A palletizing robot swings on its base through a servo motor and a reducer. This gear joins the two. Distances run from the motor's flange face toward the reducer.

- Motor shaft: 32 mm, from a 35 mm shoulder at 5 mm to its end at 54 mm. Its key is 10 wide, stands 3 proud and lies from 10 to 42 mm. The shaft's end has an M8 thread.
- A lip seal, already in the housing when the part enters, runs on a 50 mm surface from 7 to 15 mm.
- Three gears, module 2, 72 teeth, 20°, stand evenly round the shaft at 90 mm centres, from 161 to 186 mm.
- The part enters with the motor through a 56 mm hole. A wall stands at 197 mm.
- 48 Nm lasting, 135 Nm peak, both ways, up to 3250 rpm, in oil.
- 300 a year.

Centres of 90 mm with 72-tooth gears leave 18 teeth. At peak each of the three meshes carries 135 / 0.018 / 3 = 2.5 kN, reversing, so I take 16MnCr5, hob the teeth, case-harden and grind them. They run from 160 to 187 mm, 1 mm past the gears at each end.

The sleeve is 50 mm for the seal and keeps 5.7 mm of wall over the keyway. A groove behind the keyway lets the slotting tool run out. The keyway's corners reach 19.9 mm from the axis, so a groove of 39.2 mm diameter would stop 0.3 mm short of them; this one has 41 mm, which leaves 4.5 mm of wall. Between sleeve and teeth the shank drops to 30 mm, just under the 31 mm root circle, so the hob runs out freely. With its 9 mm bore it sees 135 Nm / 5260 mm³ = 26 MPa in torsion.

The seal's lip comes onto the sleeve from the shank. A plain 55° cone up to the full 50 mm would meet it with a sharp edge at 62 mm, which can cut it. So the last 6 mm of the sleeve taper to 46 mm diameter, about 18°, with rounded edges. The free lip is about 47 mm wide, so it lands on this taper.

A long M8 screw through that bore pulls the part onto the shaft. Its 8 mm head on a 1 mm sealing ring ends at 196 mm, 1 mm short of the wall.

The part in build123d (millimetres):

```python
"""Swivel pinion."""

import math
from collections import namedtuple
from build123d import *

Reducer = namedtuple("Reducer", "name flange_d flange_t case_pcd case_n case_m body_d spigot out carrier_d out_pcd out_n out_m pocket_d plate module z1 z2 face pins crank_d reach wall kg torque")
BIG = Reducer("Swivel", 540, 30, 500, 20, 16, 460, 125, 50, 400, 365, 18, 16, 336, 35, 2, 18, 72, 25, 54, 46, 155, 28, 195, 10000)
SIDE = Reducer("Shoulder", 540, 30, 500, 20, 16, 460, 12, 150, 400, 350, 18, 16, 316, 35, 2, 18, 66, 25, 66, 46, 75, 28, 185, 10000)  # its case turns; the motor sits on the carrier's side
Motor = namedtuple("Motor", "name square length stator bore pilot pcd corner screw flange_t shaft key sleeve seal draw kw torque peak kg rpm amps socket_at")
LONG = Motor("Main", 196, 300, 160, 107, 180, 215, 120, 12, 18, 32, (10, 8), 50, (72, 8), 8, 7.7, 48, 135, 39, 3250, 27, 90)
SHAFT_L, PILOT_H, KEY_L, KEY_AT, KEY_PROUD = 54, 4, 32, 26, 3
SPIGOT_H = 8
UP = (0, 0, 1)


def polar(r, degrees):
    return r * math.cos(math.radians(degrees)), r * math.sin(math.radians(degrees))


CLEAR = {3: 3.4, 4: 4.5, 5: 5.5, 6: 6.6, 8: 9, 10: 11, 12: 13.5, 16: 17.5}


def outline(points, plane=Plane.XY):
    """A face through corners (u, v) and rounded or chamfered ones (u, v, radius or -chamfer); a list of points is a smooth curve on from the corner before."""
    ends = [Vector(*(p[-1] if isinstance(p, list) else p)[:2]) for p in points]
    stops = []
    for k, (p, here) in enumerate(zip(points, ends)):
        if isinstance(p, tuple) and len(p) == 3:
            a, b = (ends[k - 1] - here).normalized(), (ends[(k + 1) % len(ends)] - here).normalized()
            half = math.acos(a.dot(b)) / 2
            back = p[2] / math.tan(half) if p[2] > 0 else -p[2]
            stops.append([here + a * back, *[here + (a + b).normalized() * (p[2] / math.sin(half) - p[2])] * (p[2] > 0), here + b * back])
        else:
            stops.append([here])
    edges = []
    for k, p in enumerate(points):
        start = stops[k - 1][-1]
        edges.append(Edge.make_spline([start, *(Vector(*q) for q in p)]) if isinstance(p, list) else Edge.make_line(start, stops[k][0]))
        if len(stops[k]) > 1:
            edges.append((Edge.make_three_point_arc if len(stops[k]) == 3 else Edge.make_line)(*stops[k]))
    return plane.location * Face(Wire(edges))


def turn(points, at=Location(), mode=Mode.ADD, degrees=360):
    """Revolves a profile (radius, height) about the z of a place."""
    return revolve(at * outline(points, Plane.XZ), Axis(at.position, Plane(at).z_dir), degrees, mode=mode)


def band(r0, r1, z0, z1):
    return [(r0, z0), (r1, z0), (r1, z1), (r0, z1)]


def teeth(module, count, z, start=0):
    """An involute spur gear's section, 20 degrees, with 0.05 modules of backlash."""
    pitch_r = module * count / 2
    base_r, root_r, tip_r = pitch_r * math.cos(math.radians(20)), pitch_r - 1.25 * module, pitch_r + module
    unrolled = lambda r: math.degrees(math.tan(a := math.acos(min(base_r / r, 1))) - a)
    half = lambda r: 90 / count - math.degrees(0.025 * module / pitch_r) + unrolled(pitch_r) - unrolled(r)
    radii, edges = (max(base_r, root_r), pitch_r, tip_r), []
    for k in range(count):
        a = start + 360 * k / count
        for side in (-1, 1):
            edges.append(Edge.make_three_point_arc(*(polar(r, a + side * half(r)) for r in radii)))
            if base_r > root_r:
                edges.append(Edge.make_line(*(polar(r, a + side * half(r)) for r in (root_r, base_r))))
        edges.append(Edge.make_three_point_arc(*(polar(tip_r, a + side * half(tip_r)) for side in (-1, 0, 1))))
        edges.append(Edge.make_three_point_arc(*(polar(root_r, a + b) for b in (half(root_r), 180 / count, 360 / count - half(root_r)))))
    return Pos(0, 0, z) * Face(Wire(edges))


def gear_z(g):
    """Where the spur gears begin, in the carrier's pocket at the output end."""
    return g.out - SPIGOT_H - 11 - g.face


def pinion_teeth(g):
    start = g.reach + (g.out - gear_z(g) - g.face if g is SIDE else gear_z(g))
    return start - 1, start + g.face + 1


def pinion_profile(g, m):
    """The blank's outside, from the sleeve's mouth to the tip; the sleeve ends in a rounded taper for the seal's lip."""
    (z0, z1), tip, neck, sleeve, mouth = pinion_teeth(g), g.module * (g.z1 / 2 + 1), math.floor(g.module * (g.z1 - 2.5) - 0.2) / 2, m.sleeve / 2, PILOT_H + 1
    return [(sleeve - 1, mouth), (sleeve, mouth + 2), (sleeve, SHAFT_L + 2, 5), (sleeve - 2, SHAFT_L + 8, 3), (neck, SHAFT_L + 15), (neck, z0 - 8), (tip, z0), (tip, z1 - 0.5), (tip - 0.5, z1)]


def keyway_depth(m):
    return m.shaft / 2 + KEY_PROUD + 0.3


def notch(r, depth, z0, z1):
    return [(r, z0), (r + depth, z0), (r + depth, z1), (r, z1)]


KEYWAY_END, PINION_FLOOR = KEY_AT + KEY_L / 2 + 1, SHAFT_L + 3
RUN_OUT = (KEY_PROUD + 1.5, KEYWAY_END + 6, KEYWAY_END)  # depth and sides of the groove that the keyway's slotting tool runs out into; it is deeper than the keyway's corners
g = BIG
m = LONG

(z0, z1), mouth = pinion_teeth(g), PILOT_H + 1
with BuildPart() as gaps:
    turn(band(0, m.sleeve, z0 - 8, z1))
    extrude(teeth(g.module, g.z1, z0 - 8), z1 - z0 + 8, UP, mode=Mode.SUBTRACT)
with BuildPart() as pinion:
    turn([*pinion_profile(g, m), (CLEAR[m.draw] / 2, z1), (CLEAR[m.draw] / 2, PINION_FLOOR), (m.shaft / 2, PINION_FLOOR), *notch(m.shaft / 2, *RUN_OUT), (m.shaft / 2, mouth + 0.5), (m.shaft / 2 + 0.5, mouth)])
    add(gaps.part, mode=Mode.SUBTRACT)
    extrude(outline(band(0, keyway_depth(m), -m.key[0] / 2, m.key[0] / 2), Plane.XY.offset(mouth)), KEYWAY_END - mouth, UP, mode=Mode.SUBTRACT)  # DIN 6885

result = pinion.part
```
